When a cabinet door is locked, a rod inside it slides upright and pushes cross pins into catches on the frame. Design the catch. It must also pull the door in over the last 3 mm, against its gasket.

The datum is the axis of the thrown pin, 5 mm in diameter. To unlock, the pin withdraws 15.7 mm toward the lock, and the door must then swing free. The door's sheet lies 9 mm in front of the axis. The catch lies flat on the side of a post, with 5.5 mm tapping screws 39 mm behind the axis: one level with it, one 25 mm farther from the lock. The pin passes square through the catch's plane. Pin heights vary by up to 2 mm from door to door.

The rod pushes with 100 N, perhaps all on one catch. Two catches sit above the lock and two below it, mirrored. That makes 600 a year.

A flat hook does all of this, and turned over it serves below the lock as well as above. It is cut from 3 mm S235, tumbled and zinc plated.

The pin runs into a slot 6 mm wide. The slot's front side opens in a ramp that moves 3 mm over 7 mm of travel and draws the door in. Without friction, 100 N on the rod pulls with 100 x 7 / 3 = 233 N. With the pin at the hook's very tip, 11.5 mm from its root, the 5 mm wide hook sees 233 x 11.5 / (3 x 5² / 6) = 214 MPa, under the steel's 235.

The hook reaches 7.5 mm in front of the pin's axis, 1.5 mm short of the door's sheet. The withdrawn pin clears the catch by 3 mm.

The screw slots are 6 mm wide and allow 2 mm of setting up or down. The fitter throws the lock, pushes the slot's closed end against the pin and tightens.

CAD program (build123d, mm):

```python
"""Lock keeper. About the thrown lock pin, x into the cabinet. The hook's ramp draws the door onto its gasket."""

from build123d import *

STRAP = 3  # thickness of the steel
SETTING = 4  # travel in the slots of what is set at assembly
PASS = 6
DEPTH = 500
GRID = 25
GRID_IN = 25
DOOR_Y = -275
ROD_Z = (-16, -6)
ROD_MID = sum(ROD_Z) / 2
LOCK_PIN = 5
CUT = Mode.SUBTRACT


def setting_slots(d, at, depth, angle=90, plane=Plane.XY):
    """Slots at an angle to x, to the depth given on both sides of a plane."""
    with BuildSketch(plane) as slots:
        with Locations(*at):
            SlotCenterToCenter(SETTING, d, rotation=angle)
    extrude(slots.sketch, amount=depth, both=True, mode=CUT)


KEEPER_REACH = GRID_IN - DEPTH / 2 - DOOR_Y + ROD_MID  # from a lock pin back to the upright's holes

r, end = LOCK_PIN / 2, KEEPER_REACH + 10
with BuildPart() as part:
    with BuildSketch() as outline:
        Polygon((-r, r), (-r, -2), (-r - 3, -9), (-r - 5, -9), (-r - 5, 14), (14, GRID + 10), (end, GRID + 10), (end, -10), (r + 5, -10), (r + 1, -2), (r + 1, r), align=None)
        fillet(outline.vertices(), 0.8)
    extrude(amount=STRAP / 2, both=True)
    setting_slots(PASS, [(KEEPER_REACH, 0), (KEEPER_REACH, GRID)], STRAP)  # it is set against the thrown pin

result = part.part
```
